An underwater robot keeps its battery and electronics in a two-part plastic box, and this part seals the joint. The dry room measures 249.2 x 98.8 mm at the joint, with 6 mm corners. Round it, the lower half has a groove that begins 1.8 mm and ends 6.0 mm outside the room's edge, 3 mm deep; the upper half is a flat face, pulled down onto the lower half by 18 screws. Outside there is chlorinated water at up to 0.3 bar. Dealers open the box for repairs, and it must seal again afterwards. The yearly need is 30,000.

The box is opened now and then, so the seal must recover after long squeezing; silicone does that well. I mould it as a closed ring in the groove's own shape, which leaves no joint to leak and no corner to stretch.

The section is 2.7 mm wide and 3.9 mm high. Closing the box presses it to the groove's 3 mm, a squeeze of 23 %. Rubber changes shape but not volume, so it needs room: the section's 9.8 mm² fills 78 % of the groove's 12.6 mm². The plastic halves therefore meet before the rubber jams.

All four edges are rounded by 0.9 mm, so the ring drops in easily. The mould parts at the ring's side, which keeps flash off the two faces that seal.

CAD program (build123d, mm):

```python
"""Gasket. Drawn free: the box's upper half squeezes it by 23 %. The joint is at z = 111, and the dry room's middle at x = 0, y = -79.6."""

import math
from build123d import *

DRAFT = 1
BOX_WALL = 4
BOX_R = 6
BOX_Z = 24
JOINT_Z = 111
BOX_ROWS = [(BOX_Z + BOX_WALL, 123.7, -108, -31.5), (55.5, 124, -108.4, -31.1), (84.5, 124.3, -128.6, -30.6), (JOINT_Z, 124.6, -129, -30.2)]
GROOVE = (1.8, 6)
GROOVE_DEPTH = 3


def slope(degrees):
    return math.tan(math.radians(degrees))


def rect(u0, u1, v0, v1, r=0):
    return [(u0, v0, r), (u1, v0, r), (u1, v1, r), (u0, v1, r)]


def outline(corners, inset=0):
    """A closed wire through corners (u, v) or (u, v, radius), moved inward by inset."""
    points = [Vector(c[0], c[1]) for c in corners]
    hand = math.copysign(1, sum(a.cross(b).Z for a, b in zip(points, points[1:] + points[:1])))
    turns = []
    for k, corner in enumerate(corners):
        come, go = (points[k] - points[k - 1]).normalized(), (points[(k + 1) % len(points)] - points[k]).normalized()
        tip = points[k] + Vector(-come.Y - go.Y, come.X + go.X) * (hand * inset / (1 + come.dot(go)))
        r = max(corner[2] - math.copysign(1, come.cross(go).Z) * hand * inset, 0.3) if len(corner) > 2 and corner[2] else 0
        reach = r * math.tan(math.acos(min(come.dot(go), 1)) / 2)
        turns.append((tip - come * reach, come, tip + go * reach))
    edges = []
    for (start, way, end), following in zip(turns, turns[1:] + turns[:1]):
        if start != end:
            edges.append(Edge.make_tangent_arc(start, way, end))
        if end != following[0]:
            edges.append(Edge.make_line(end, following[0]))
    return Wire(edges)


def pad(corners, a, b, plane=Plane.XY, draft=DRAFT, inset=0):
    """An extrusion from level a to level b of the plane, which narrows by its draft as it goes."""
    start = plane.offset(a) * outline(corners, inset)
    if not draft:
        return Solid.extrude(Face(start), plane.z_dir * (b - a))
    return Solid.make_loft([start, plane.offset(b) * outline(corners, inset + abs(b - a) * slope(draft))], ruled=True)


def box_plan(row):
    return rect(-row[1], row[1], row[2], row[3], BOX_R)


def flange(out, a, b, draft=0):
    return pad(box_plan(BOX_ROWS[-1]), a, b, draft=draft, inset=-out)


with BuildPart() as gasket:
    add(flange(GROOVE[1] - 0.8, JOINT_Z - GROOVE_DEPTH, JOINT_Z + 0.9))
    add(flange(GROOVE[0] + 0.7, JOINT_Z - GROOVE_DEPTH, JOINT_Z + 0.9), mode=Mode.SUBTRACT)
    fillet(gasket.edges().group_by(Axis.Z)[0] + gasket.edges().group_by(Axis.Z)[-1], 0.9)

result = gasket.part
```
